A small coreless motor turns the propeller of a toy quadcopter through this first gear, 3.5 times slower, at up to 26,000 rpm and 1 mN·m, or 3 mN·m when the propeller is blocked. From the motor's face, the 1.0 mm shaft stands out 5 mm, the first 0.5 mm of it inside a boss, and its maker asks for 0.05 mm of interference; the mating gear is acetal, with 28 teeth of module 0.4 at 20°, shifted by -0.3 module, 11.84 mm over its tips, 7.23 mm away and from 2.8 to 4.4 mm up, and it can rise 0.2 mm. The motor is pushed up into place with the pinion on it, through a 5.6 mm hole and into mesh, and the yearly need is 1,200,000.

A ratio of 3.5 against 28 teeth means 8 teeth, which is few. A shift of +0.3 module thickens their roots and leaves 0.75 mm of plastic between root circle and bore; without it there would be 0.63 mm.

The mating gear's tips reach below the pinion's base circle, where there is no involute to run on. The flanks are therefore hollowed by 0.03 mm there, so that the tips don't jam.

The material is PA6, unlike the acetal it runs on, and it is moulded with teeth and bore in the same half of the tool so that they run true. The bore is 0.95 mm.

The pinion is 3.5 mm long and ends level with the shaft. A 0.4 mm chamfer on its upper end finds the mesh as the motor goes in. The full teeth end 4.6 mm above the motor's face, just where the gear's top stands when it has risen.

CAD program (CadQuery, mm):

```python
"""Pinion, upright on the z axis. The motor's face lies at z = 23.5, so the pinion starts 1.5 above it."""

from math import acos, cos, pi, radians, sin, tan
import cadquery as cq

MODULE = 0.4
PINION_TEETH = 8
SHIFT = 0.3
BACKLASH = 0.08
PINION_ADDENDUM = 1.25
PINION_UNDERCUT = 0.03  # room for the tips of the main gear, which reach under the pinion's base circle
PINION_Z, PINION_LONG, PINION_BORE = 25, 3.5, 0.95  # 0.05 under the motor's shaft, as the motor's maker asks
PINION_LEAD_IN = 0.4  # a chamfer that finds the mesh as the motor is pushed in


def teeth(count, shift, addendum, undercut=0.0):
    """An involute outline of 20 degrees, with a tooth on +x. undercut: how far each flank is hollowed between root and base circle."""
    pitch = MODULE * count / 2
    base, tip, root = pitch * cos(radians(20)), pitch + MODULE * addendum, pitch - MODULE * (1.25 - shift)
    involute = lambda r: tan(acos(min(base / r, 1))) - acos(min(base / r, 1))
    half = lambda r: (MODULE * (pi / 2 + 2 * shift * tan(radians(20))) - BACKLASH / 2) / (2 * pitch) + involute(pitch) - involute(r)
    hollow = [(root + base) / 2, base + 0.02] if undercut else []
    radii = [root, *hollow, *(max(base, root) + (tip - max(base, root)) * k for k in (0.15, 0.4, 0.7, 1))]

    def at(r, side, n):
        angle = 2 * pi * n / count + side * (half(r) - undercut / r * (root < r < base))
        return r * cos(angle), r * sin(angle)

    outline = cq.Workplane("XY").moveTo(*at(root, -1, 0))
    for k in range(count):
        outline = (
            outline.spline([at(r, -1, k) for r in radii[1:]], includeCurrent=True)
            .lineTo(*at(tip, 1, k))
            .spline([at(r, 1, k) for r in radii[-2::-1]], includeCurrent=True)
            .lineTo(*at(root, -1, k + 1))
        )
    return outline.close()


pinion = (
    teeth(PINION_TEETH, SHIFT, PINION_ADDENDUM, PINION_UNDERCUT)
    .moveTo(0, 0)
    .circle(PINION_BORE / 2)
    .extrude(PINION_LONG)
    .translate((0, 0, PINION_Z))
)

x = MODULE * (PINION_TEETH / 2 + PINION_ADDENDUM) - PINION_LEAD_IN
z = PINION_Z + PINION_LONG
lead_in = (
    cq.Workplane("XZ")
    .polyline([(x, z), (x + 1, z - 1), (x + 1, z)])
    .close()
    .revolve(360, (0, 0, 0), (0, 1, 0))
)

result = pinion.cut(lead_in)
```
